A pool cleaner stands and slides on this foot, through which it draws 1.2 L/s of water with sand and stones up to 5 mm. Heights are from the floor: the foot pushes from below onto an octagonal plastic flange, 126 mm across flats, at 31.5 to 34.5 mm, with a bevel 1.6 mm wide and 1.2 mm high round its lower edge, and must stay on by itself; a soft disc 2.5 mm thick with a 110.8 mm hole has to turn loosely round it with its underside at 10.5 mm, and is stretched on from below. For service, a valve and tube with a soft 54 mm rim are drawn out downward through the foot along an axis that rises forward at 43° to the floor and meets it 49 mm behind the centre, and can tip to 47° on the way, to meet it 28 mm behind; a cover above leaves room up to 37 mm high and 159 mm across. It rubs on plaster or tile in chlorinated water, and we need 30,000 a year.

The foot must stretch over a flange, take rubbing and hold a disc, so it is one moulding in TPU. A channel on top closes over the octagon with a 3 mm lip. The lip's bevelled edge helps it on, and in the mould it strips off the core once the slides have opened.

The disc runs on a 110 mm neck in a groove 3.7 mm high. The lower lip is 124 mm across, so the disc's hole stretches by 12% to pass it. The groove's top edge overlaps the disc by only 1.6 mm, so a post on each side reaches further out to keep it down.

The sole is a ring about 11 mm wide with a tread groove. Six slots 6 mm high let the stones in. At the back, where the service axis crosses the sole, an arch 48 mm wide at the floor and 7.8 mm high gives room once valve and tube are tipped 4° steeper, and the soft rim bends past; drawn out straight, they would hit the wall above the arch. Two windows above the disc also admit water, at some cost in hold.

CAD program (CadQuery, mm):

```python
"""Foot pad."""

import math
import cadquery as cq

PAD_BORE, PAD_NECK, PAD_R, PAD_LIP_R = 52.3, 55, 57, 62
PAD_LIP_Z, GROOVE_Z, GROOVE_TOP, PAD_TOP = 8, 10.3, 14, 37
SOLE_BORE, SOLE_R, SOLE_T = 46, 57.5, 3
TREAD_R, TREAD_W, TREAD_DEPTH = 53.5, 2.2, 3.5  # a groove round the sole
FLANGE_AF, FLANGE_Z, FLANGE_T = 126, 31.5, 3  # an octagon
CHANNEL_Z, CHANNEL_WALL, CHANNEL_LIP = 29, 2.4, 3
LEAD_IN, LEAD_IN_H = 1.6, 1.2  # on the flange and on the lip: together they are wider than the lip, so the wet pad pushes on straight
POST_X, POST_L, POST_T, POST_Y = -6, 22, 2.6, 65.5
WINDOW_Y, WINDOW_Z = (5, 44), (17, 25)
SOLE_SLOTS, SOLE_SLOT_W, SOLE_SLOT_H = (22.5, 67.5, 112.5), 12, 6
REAR_SLOT_W, REAR_SLOT_H = 44, 7.8  # diaphragm and inner tube come out under this arch, tipped 4 degrees, with pad and disc in place


def turned(profile):
    """A solid of revolution about z through the points (r, z)."""
    return cq.Workplane("XZ").polyline(profile).close().revolve(360, (0, 0, 0), (0, 1, 0))


def octagon(across):
    r = across / 2 / math.cos(math.pi / 8)
    return [(r * math.cos(math.pi * (k + 0.5) / 4), r * math.sin(math.pi * (k + 0.5) / 4)) for k in range(8)]


def octagons(*rows):
    """A solid through octagons (across flats, z)."""
    wires = [cq.Wire.makePolygon([cq.Vector(x, y, z) for x, y in octagon(across)], close=True) for across, z in rows]
    return cq.Workplane(obj=cq.Solid.makeLoft(wires, True))


def pad_bore():
    """(r, z) from the sole's inner edge up to the chamber's flange."""
    return [(SOLE_BORE, SOLE_T), (PAD_BORE - 0.6, SOLE_SLOT_H - 0.5), (PAD_BORE, PAD_LIP_Z + 0.5), (PAD_BORE + 0.3, FLANGE_Z)]


tread = [(TREAD_R - TREAD_W / 2, 0), (TREAD_R - TREAD_W / 3, TREAD_DEPTH), (TREAD_R + TREAD_W / 3, TREAD_DEPTH), (TREAD_R + TREAD_W / 2, 0)]
lip, under = FLANGE_AF - 2 * CHANNEL_LIP, FLANGE_Z + FLANGE_T + 0.1
pad = turned([(SOLE_BORE + 0.8, 0), *tread, (SOLE_R, 0), (SOLE_R + 1.2, PAD_LIP_Z - 3.5), (PAD_LIP_R, PAD_LIP_Z), (PAD_LIP_R, GROOVE_Z - 1), (PAD_LIP_R - 1, GROOVE_Z), (PAD_NECK, GROOVE_Z), (PAD_NECK, GROOVE_TOP), (PAD_R, GROOVE_TOP),
              (PAD_R, GROOVE_TOP + 1.5), (PAD_NECK, WINDOW_Z[0] - 0.5), (PAD_NECK, FLANGE_Z), *pad_bore()[::-1]])

channel = (  # the channel that snaps over the chamber's flange
    cq.Workplane("XY", origin=(0, 0, CHANNEL_Z))
    .polyline(octagon(FLANGE_AF + 0.2 + 2 * CHANNEL_WALL))
    .close()
    .circle(PAD_NECK - 1)
    .extrude(PAD_TOP - CHANNEL_Z)
)
pad = (
    pad.union(channel)
    .cut(octagons((FLANGE_AF + 0.2, FLANGE_Z), (FLANGE_AF + 0.2, under)))
    .cut(octagons((lip + 1, under), (lip, under + 0.5), (lip, PAD_TOP - LEAD_IN_H), (lip + 2 * LEAD_IN, PAD_TOP)))
)

post_h = CHANNEL_Z + 1 - GROOVE_TOP
post = (  # posts keep the disc down
    cq.Workplane("XY")
    .box(POST_L, POST_T, post_h, centered=(True, False, False))
    .translate((POST_X, -POST_Y, GROOVE_TOP))
)
web = (
    cq.Workplane("XY")
    .box(POST_T, POST_Y - PAD_NECK, post_h, centered=(True, False, False))
    .translate((0, 1 - POST_Y, GROOVE_TOP))
)
post = post.union(web)
pad = pad.union(post).union(post.mirror("XZ"))

windows = (
    cq.Workplane("YZ")
    .pushPoints([(side * sum(WINDOW_Y) / 2, sum(WINDOW_Z) / 2) for side in (1, -1)])
    .rect(WINDOW_Y[1] - WINDOW_Y[0], WINDOW_Z[1] - WINDOW_Z[0])
    .extrude(PAD_R + 1)
    .edges("|X")
    .fillet(1)
)
pad = pad.cut(windows)

for angle, width, height in [(side * a, SOLE_SLOT_W, SOLE_SLOT_H) for a in SOLE_SLOTS for side in (1, -1)] + [(180, REAR_SLOT_W, REAR_SLOT_H)]:
    foot = width / 2 + 2
    top = foot - height / math.tan(math.radians(70))
    slot = (
        cq.Workplane("YZ")
        .polyline([(-foot, 0), (foot, 0), (top, height), (-top, height)])
        .close()
        .extrude(PAD_LIP_R + 1)
        .rotate((0, 0, 0), (0, 0, 1), angle)
    )
    pad = pad.cut(slot)

result = pad
```
